On a salvage boat's roof a small camera head pans on its own servo, which hangs upside down inside the head. This part is fixed to the roof and holds the servo's arm still, so that the head turns round it. 60 a year.

Measured from the roof at the pan axis, in mm:

- Roof: four 2.9 tapping screws on 28 x 26, and a 5 mm hole on the axis for a screwdriver from below.
- Servo arm: hub 7 in diameter; one arm 4 wide and 1.5 thick that reaches 10 from the axis.
- Arm screw: M2 x 6 from below, head 4 x 1.6.
- The servo's collar, 11.6 across, turns 4.2 above the arm's outer face and must not rub.
- Torque: 0.15 N m at stall.
- Rain, spray and sun.

The servo's arm has to be gripped against turning, yet come off with one screw. A pocket in its own outline does that, and powder-printed nylon gives the pocket without tooling.

The base is a plate, 36 x 34 x 3, with 3.1 holes for the roof screws. On it stands a round boss, 24 in diameter and 6.5 high overall. The pocket is 3.5 deep with 0.2 play round the arm. At stall the arm presses on the pocket's side where its round end begins, 8 from the axis, with 0.15 / 0.008 = 19 N, and at least 1.8 of wall stands beyond the arm's end.

The boss stops 0.7 short of the servo's turning collar. It also stays clear of the four screw heads.

Underneath, a recess of 4.6 diameter and 1.8 depth hides the M2 head, so the plate lies flat on the roof. The 1.2 left above it is clamped between screw head and arm.

The part in OpenSCAD (millimetres):

```openscad
// Camera base.

$fn = 96;

CAMERA_BASE = [36, 34, 3];
CAMERA_BASE_HOLES = [28, 26];
CAMERA_BOSS_D = 24;
CAMERA_BOSS_H = 6.5;  // the pan servo's collar turns clear above the boss
MICRO_ARM = 10;
MICRO_ARM_W = 4;
MICRO_HUB = 7;
HORN_PLAY = 0.2;
CLEAR_2 = 2.4;  // clearance hole
SIDES = [-1, 1];
eps = 0.01;

module grid(pitch) {
    for (j = SIDES, i = SIDES)
        translate([i * pitch[0] / 2, j * pitch[1] / 2])
            children();
}

module bore(d, depth) {
    translate([0, 0, -eps])
        cylinder(d = d, h = depth + eps);
}

// The small servo's horn, arm along +x.
module horn_outline(play) {
    arm_r = MICRO_ARM_W / 2 + play;
    circle(MICRO_HUB / 2 + play);
    hull()
        for (x = [arm_r - play, MICRO_ARM + play - arm_r])
            translate([x, 0])
                circle(arm_r);
}

floor_h = CAMERA_BASE[2];

difference() {
    union() {
        linear_extrude(floor_h)
            difference() {
                offset(r = 3)
                    square([CAMERA_BASE[0] - 6, CAMERA_BASE[1] - 6], center = true);
                grid(CAMERA_BASE_HOLES)
                    circle(d = 3.1);
            }
        cylinder(d = CAMERA_BOSS_D, h = CAMERA_BOSS_H);
    }
    translate([0, 0, floor_h])
        linear_extrude(CAMERA_BOSS_H)
            horn_outline(HORN_PLAY);
    bore(4.6, 1.8);
    bore(CLEAR_2, floor_h + eps);
}
```
